Under the mouth of a track tensioner's guide we need a prop. The guide is a square steel tube, 60 mm outside, with 4.8 mm walls and a corner radius of 9.6. Its underside is 17 mm above the flat top of the track beam. Side plates hold it, but they stop 25 mm short of the mouth.

The idler hangs on a slide in this tube, and the track pulls it down. The slide then levers on the tube's floor right at the mouth, with up to 11 kN when a stone jams the track. The prop goes within those last 25 mm. It sits in mud and spray. Yearly need: 600.

Without a prop, the tube's floor and the unsupported last 25 mm would carry the slide's full lever force. A small upright plate puts that force straight into the beam.

Its height of 17 is the gap. The width is 36, inside the 40.8 mm that is flat on the tube's underside, so it bears over its whole edge and leaves room for weld at both ends. With corners of radius 2, 32 mm of edge carries the load. At 8 thick that makes 11,000 / (32 x 8) = 43 MPa, well within S235. A plate so short and thick cannot buckle.

It is laser-cut, tumbled and welded to both beam and tube. It stands crosswise, with its front face 4 mm behind the mouth.

The part in OpenSCAD (millimetres):

```openscad
// Guide saddle. It props the guide's floor at its mouth, where the track pulls the slide down.
//
// It is drawn lying flat: x is the height above the beam's top, y runs across the guide, and z runs from the rear face toward the mouth.

$fn = 96;

IDLER_Z = 254;
PLATE = 8;
DECK_Z = 207;
GUIDE_TUBE = 60;
SADDLE_W = 36;
SADDLE_H = IDLER_Z - GUIDE_TUBE / 2 - DECK_Z;
CORNER_R = 2;

linear_extrude(PLATE)
    offset(r = CORNER_R)
        offset(delta = -CORNER_R)
            translate([0, -SADDLE_W / 2])
                square([SADDLE_H, SADDLE_W]);
```
